In a drone's retracting leg, this plate carries the crank of the folding brace. The datum is the leg's pivot, with x outward and z up. The crank turns in a flanged bush, 14 mm outside and 8 mm long under its flange, at (52, 2). Behind the plate a block brings two 4 mm dowels, reaching 7 mm in, at (−3.5, 8.6) and (18.6, 25.8), and M3 screws at (2.0, 12.9) and (12.3, 20.9). A servo stands in front on four M3 screws at x = 18 and 66, z = −3 and 7. The crank's stop needs an M3 screw at (29.9, −13.4), its detent an M6 plunger at (41.4, −11.3). A 12 mm rail passes through the plane at (0, 25). Landing pushes the bush with 460 N and loads a dowel with up to 870 N. We need 1,000 a year.

The landing thrust must go from the bush to the dowels without moving the crank's centre, so everything sits in one stiff 8 mm plate of 6061 aluminium. That thickness matches the bush's body. A dowel presses on its seat with 870 / (4 × 7) = 31 MPa, which the alloy carries easily.

A laser cuts the outline and a window that lightens the middle. All holes then follow in one set-up on a mill, because the dowel seats must match those of the block within a few hundredths. They are reamed to 4.03 mm, so the plate slides on by hand; the bush seat is reamed to 14 mm. All three are chamfered on both faces.

The upper edge slopes at 38°, parallel to the line of dowels, and passes the rail with about 0.6 mm to spare. The holes for servo, stop and plunger are threaded, so no nuts are needed behind, where the crank moves.

The model, in FreeCAD:

```python
"""Servo plate. Carries the crank's bearing, stop and detent; the servo stands on spacers before it and only turns the crank.
Drawn lying flat: x and y start at the leg's pivot, y is the brief's upward z, and z = 0 is the middle of the thickness."""

import FreeCAD as App
import Part
from FreeCAD import Vector
from math import acos, asin, atan2, cos, degrees, hypot, radians, sin, tan

LEG_ANGLE = 25.5
SERVO_HUB = (52, 2)
SERVO_OFFSET = 10
SERVO_HOLES = [(SERVO_HUB[0] - SERVO_OFFSET + x, SERVO_HUB[1] + z) for x in (-24, 24) for z in (-5, 5)]
SERVO_PLATE_T = 8
BLOCK_AT = (-3.5, 8.6)
BLOCK_ANGLE = 38
BLOCK_PITCH = 28
BLOCK_HOLE = 3.2
BLOCK_SCREWS = [7, 20]
SHEAR_PIN_SLIP = 4.03
CRANK_BUSH = (12, 14, 9, 20, 1)  # ISO 3547 flanged bush: bore, outside, length, flange and its thickness
DETENT_REACH = 17
DETENT_LEAD = 0.2
PLUNGER_D = 6
STOP_REACH = 25
STOP_D = 6
SERVO_PLATE_OUTLINE = [(-12, 7.2, 3), (-4, 0, 4), (6, 0, 6), (13, -11, 4), (26, -17.2, 4), (46, -17.2, 6), (71, -8, 4), (71, 13.5, 4), (39, 13.5, 8), (20.5, 32.6, 4)]
SERVO_PLATE_WINDOW = [(24, -5, 3), (39, -3, 3), (39, 6, 3), (24, 16, 3)]
CRANK_L = 31
LINK_L = 37
LINK_W = 9
CRANK_HUB_D = 14
LUG = (55, -10.7)


def polar(radius, angle):
    return radius * cos(radians(angle)), radius * sin(radians(angle))


def step_from(start, length, angle):
    x, y = polar(length, angle)
    return start[0] + x, start[1] + y


def on_leg(down, out):
    """A place on the lowered leg, as x and z from its pivot."""
    a = radians(LEG_ANGLE)
    return down * sin(a) + out * cos(a), -down * cos(a) + out * sin(a)


def heading(start, end):
    return degrees(atan2(end[1] - start[1], end[0] - start[0]))


LUG_AT = on_leg(*LUG)
BRACE_L = hypot(LUG_AT[0] - SERVO_HUB[0], LUG_AT[1] - SERVO_HUB[1])
CRANK_ANGLE = heading(SERVO_HUB, LUG_AT) - degrees(acos((CRANK_L**2 + BRACE_L**2 - LINK_L**2) / (2 * CRANK_L * BRACE_L)))
FLANK_ANGLE = CRANK_ANGLE + degrees(asin((CRANK_HUB_D - LINK_W) / 2 / CRANK_L))
STOP_AT = step_from(step_from(SERVO_HUB, STOP_REACH, FLANK_ANGLE), (CRANK_HUB_D + STOP_D) / 2, FLANK_ANGLE - 90)
DETENT_AT = step_from(step_from(SERVO_HUB, DETENT_REACH, CRANK_ANGLE), DETENT_LEAD, CRANK_ANGLE - 90)
SERVO_STUDS = [step_from(BLOCK_AT, along, BLOCK_ANGLE) for along in BLOCK_SCREWS]
SHEAR_PINS = [BLOCK_AT, step_from(BLOCK_AT, BLOCK_PITCH, BLOCK_ANGLE)]


def outline(points):
    """A face through corners (x, y, radius)."""
    corners = [Vector(x, y, 0) for x, y, radius in points]
    arcs = []
    for i, corner in enumerate(corners):
        radius = points[i][2]
        back = (corners[i - 1] - corner).normalize()
        ahead = (corners[(i + 1) % len(corners)] - corner).normalize()
        inward = (back + ahead).normalize()
        half = back.getAngle(ahead) / 2
        reach = radius / tan(half)
        arcs.append((corner + back * reach, corner + inward * (radius / sin(half) - radius), corner + ahead * reach))
    edges = []
    for arc, following in zip(arcs, [*arcs[1:], arcs[0]]):
        edges.append(Part.Arc(*arc).toShape())
        edges.append(Part.LineSegment(arc[2], following[0]).toShape())
    return Part.Face(Part.Wire(edges))


def hole(at, diameter):
    return Part.makeCylinder(diameter / 2, SERVO_PLATE_T + 2, Vector(at[0], at[1], -SERVO_PLATE_T / 2 - 1))


SERVO_PLATE_SEATS = [(*SERVO_HUB, CRANK_BUSH[1]), *[(*p, SHEAR_PIN_SLIP) for p in SHEAR_PINS]]  # reamed: x, y, diameter

thickness = Vector(0, 0, SERVO_PLATE_T)
plate = outline(SERVO_PLATE_OUTLINE).extrude(thickness)
plate = plate.cut(outline(SERVO_PLATE_WINDOW).extrude(thickness))
plate.translate(Vector(0, 0, -SERVO_PLATE_T / 2))

for x, y, diameter in SERVO_PLATE_SEATS:
    plate = plate.cut(hole((x, y), diameter))
    mouth = diameter / 2 + 0.3
    for side in (1, -1):
        plate = plate.cut(Part.makeCone(mouth, diameter / 2, 0.3, Vector(x, y, side * SERVO_PLATE_T / 2), Vector(0, 0, -side)))
for at in SERVO_STUDS:
    plate = plate.cut(hole(at, BLOCK_HOLE))
for at in [*SERVO_HOLES, STOP_AT]:
    plate = plate.cut(hole(at, 3))
plate = plate.cut(hole(DETENT_AT, PLUNGER_D))

result = plate
Part.show(result)
```
